A mitre gear of module 3 with 28 teeth and 20° pressure angle turns a robot's hollow tool flange, and its position along the axis sets the backlash, which should be about 0.01 mm. The gear has a Ø76 back and a Ø54 pilot. Eight M4 screws on Ø62 pull it against the inner ring of a bearing of 70 mm bore, with about 42 kN in all. This part goes between gear and ring and takes up the scatter of both; 0.5 mm is kept free for it at nominal sizes. It lies in oil. Each of 300 robots a year needs one that fits.

Moving a mitre gear by d changes the backlash by 2 × tan 20° × sin 45° × d, or 0.51 d. Steps of 0.02 mm in thickness therefore shift it by 0.01, fine enough for the target. A set of thicknesses round 0.5 mm is kept, and the fitter picks one after measuring.

The outline is the gear's back, Ø76, so the shim covers the narrow band where the bearing's ring bears. That band is about 550 mm², and 42 kN press it with about 75 MPa, which soft steel stands. The bore is 54.3 to pass the pilot. Eight 4.5 mm holes let the screws through and leave 1.6 mm toward the bore.

Rolled shim stock is already even in thickness, so only the outline is laser cut. The cut leaves a burr, though, and one of 0.02 mm is a whole step and takes up the 0.01 mm of backlash. So every edge is stoned flat on both faces, and each shim is then measured and sorted by its true thickness. Every thickness runs from the same drawing.

CAD program (CadQuery, mm):

```python
"""Mitre shim."""

import cadquery as cq

CLEARANCE = {3: 3.4, 4: 4.5, 5: 5.5, 6: 6.6, 8: 9, 10: 11, 12: 13.5}
SHIM = 0.5  # behind the mitre gear; chosen at assembly, in steps of 0.02, to set the mesh
MITRE_PILOT = 54
MITRE_BACK_D = 76


def gear_shim(outside, bore, pitch_d, count, m):
    """It lies between a gear and the bearing that the gear is screwed up against."""
    return (
        cq.Workplane("XY")
        .circle(outside / 2)
        .circle((bore + 0.3) / 2)
        .extrude(SHIM)
        .cut(
            cq.Workplane("XY")
            .polarArray(pitch_d / 2, 180 / count, 360, count)
            .circle(CLEARANCE[m] / 2)
            .extrude(SHIM)
        )
    )


def mitre_shim():
    return gear_shim(MITRE_BACK_D, MITRE_PILOT, 62, 8, 4)


result = mitre_shim()
```
